A machine's lid hangs on a column that rises 160 mm and swings 90°. This part carries the column, rides on two guide rods and holds both drives. Positions in mm from the column's axis, x right, y rearward:

- Column: two 6007 bearings (35 × 62 × 14), loaded with up to 481 N downward. Its gear runs 4 above the part.
- Rods at (35, −100) and (110, 20): flanged ball bushes 32 across, 37 long under the flange, four M5 on a 43 circle.
- Lift actuator at (97, −65), standing on top: tube 42, four M5 on 62, up to 2,000 N.
- Swing motor at (−66, 0), hanging below: body 42, spigot 22, four M4 on 35, shaft 38 long. Its pinion, 40 across and 26 long, starts level with the gear.
- Two M8 × 1 proximity switches at radius 39, toward −y and +x.
- Bearing covers, 1.5 thick, one on each face, which hold the outer rings against their circlips: three M3 at radius 37, at 35°, 135° and 235° from +x, anticlockwise from above.
- Cables: tie mounts with M5 studs 6 long, one on the rear edge at x 70, one underneath at (36, −34). The actuator's plug passes up through the part at (72, −6), in an 18 mm hole.

Room: x −110 to 150, y −145 to 65. Dry cabinet. 25 a year.

All the seats sit in one 6061 plate, milled from both faces. Those for bearings, bushes and motor are fine-bored, so that column and rods run parallel.

**Thickness:** 36 mm is two 14 mm bearings, one flush with each face, and 8 mm between them. Two circlips sit in that space; the upper one carries the column's load. The plate also holds the bushes over nearly their whole 37 mm.

**Swing motor:** it is sunk 28 mm into the underside, below an 8 mm web. Its shaft then stands 38 − 8 = 30 mm above the plate, enough for the 4 mm gap and the 26 mm pinion. Under the full plate only 2 mm would show. Its M4 screws are countersunk, because cap heads, 4 mm high, would touch the pinion.

**Actuator:** its tube passes a 43 mm hole, and four 5.5 mm holes take its screws from below.

The two switches screw into threads 16 mm deep. The plate is anodised.

The part in CadQuery (millimetres):

```python
"""Crosshead. Rides on the guide rods and carries the column's bearings and both drives"""

from math import copysign, cos, radians, sin
import cadquery as cq

PITCH = {3: 0.5, 4: 0.7, 5: 0.8, 6: 1, 8: 1.25, 10: 1.5}
CLEAR = {3: 3.4, 4: 4.5, 5: 5.5, 6: 6.6, 8: 9, 10: 11}
SWING = 90
CROSSHEAD_T = 36
BEARING_D = 62
BEARING_T = 14
BEARING_SEAT_D, CIRCLIP_D, CIRCLIP_T = BEARING_D + 0.02, 65, 2
CIRCLIP_Z = (BEARING_T, CROSSHEAD_T - BEARING_T - CIRCLIP_T)
CROSSHEAD_REAR = 50
LOOP_TIE_X, CARRIAGE_TIE_AT, ACTUATOR_WAY_AT, ACTUATOR_WAY_D = 70, (36, -34), (72, -6), 18  # the crosshead's two tie mounts, and the hole that the actuator's plug passes
GUIDES = [(35, -100), (110, 20)]
GUIDE_CIRCLE = 43
BALL_BUSH_D = 32
ACTUATOR_AT = (97, -65)
ACTUATOR_CIRCLE = 62
ACTUATOR_TUBE_D = 42
MODULE = 2
GEAR_TEETH = 48
PINION_TEETH = 18
MOTOR_X, MOTOR_WEB, MOTOR_CIRCLE = -MODULE * (GEAR_TEETH + PINION_TEETH) / 2, 8, 35
SENSOR_R = 39
SENSOR_HOME = 270
COVER_EAR_R = 37
COVER_EARS = [SENSOR_HOME + SWING / 2 + angle for angle in (80, 180, 280)]

BOTTOM = cq.Plane.named("XY")
TOP = cq.Plane.named("XY", origin=(0, 0, CROSSHEAD_T))
REAR = cq.Plane.named("XZ", origin=(0, CROSSHEAD_REAR, 0))


def polar(r, angle):
    return (r * cos(radians(angle)), r * sin(radians(angle)))


def bolt_circle(d, count, start=0, centre=(0, 0)):
    points = [polar(d / 2, start + 360 * k / count) for k in range(count)]
    return [(centre[0] + x, centre[1] + y) for x, y in points]


def drill(body, d, plane, mouths, depth):
    """Round holes from the plane; a negative depth runs against its normal."""
    return body.cut(cq.Workplane(plane).pushPoints(mouths).circle(d / 2).extrude(depth))


def tap(body, size, plane, mouths, depth):
    """Blind tapped holes, drilled three pitches deeper."""
    body = drill(body, size, plane, mouths, depth)
    return drill(body, size - PITCH[size], plane, mouths, depth + copysign(3 * PITCH[size], depth))


crosshead = (
    cq.Workplane("XY")
    .polyline([(-96, -30), (10, -132), (70, -132), (140, -100), (140, CROSSHEAD_REAR), (-96, CROSSHEAD_REAR)])
    .close()
    .extrude(CROSSHEAD_T)
    .edges("|Z")
    .fillet(20)
)
crosshead = tap(crosshead, 5, REAR, [(LOOP_TIE_X, CROSSHEAD_T / 2)], 11)
crosshead = tap(crosshead, 5, BOTTOM, [CARRIAGE_TIE_AT], 11)
crosshead = drill(crosshead, ACTUATOR_WAY_D, BOTTOM, [ACTUATOR_WAY_AT], CROSSHEAD_T)
crosshead = drill(crosshead, BEARING_SEAT_D, BOTTOM, [(0, 0)], CROSSHEAD_T)  # 6007, H7

cover_ear_points = [polar(COVER_EAR_R, angle) for angle in COVER_EARS]
crosshead = tap(crosshead, 3, BOTTOM, cover_ear_points, 8)
crosshead = tap(crosshead, 3, TOP, cover_ear_points, -8)
for z in CIRCLIP_Z:
    groove = cq.Plane.named("XY", origin=(0, 0, z - 0.05))
    crosshead = drill(crosshead, CIRCLIP_D, groove, [(0, 0)], CIRCLIP_T + 0.1)  # DIN 472

crosshead = drill(crosshead, BALL_BUSH_D, BOTTOM, GUIDES, CROSSHEAD_T)
crosshead = tap(crosshead, 5, TOP, [hole for guide in GUIDES for hole in bolt_circle(GUIDE_CIRCLE, 4, 45, guide)], -11)
crosshead = drill(crosshead, ACTUATOR_TUBE_D + 1, BOTTOM, [ACTUATOR_AT], CROSSHEAD_T)
crosshead = drill(crosshead, CLEAR[5], BOTTOM, bolt_circle(ACTUATOR_CIRCLE, 4, 45, ACTUATOR_AT), CROSSHEAD_T)
crosshead = drill(crosshead, 44, BOTTOM, [(MOTOR_X, 0)], CROSSHEAD_T - MOTOR_WEB)
crosshead = drill(crosshead, 22, BOTTOM, [(MOTOR_X, 0)], CROSSHEAD_T)

sensor_points = [polar(SENSOR_R, SENSOR_HOME + angle) for angle in (0, SWING)]
crosshead = drill(crosshead, 8, BOTTOM, sensor_points, CROSSHEAD_T)
crosshead = drill(crosshead, 10, BOTTOM, sensor_points, CROSSHEAD_T - 16)

crosshead = (
    crosshead.faces(">Z")
    .workplane(origin=(MOTOR_X, 0, CROSSHEAD_T))
    .polarArray(MOTOR_CIRCLE / 2, 45, 360, 4)
    .cskHole(CLEAR[4], 2 * 1.12 * 4, 90)
)

result = crosshead
```
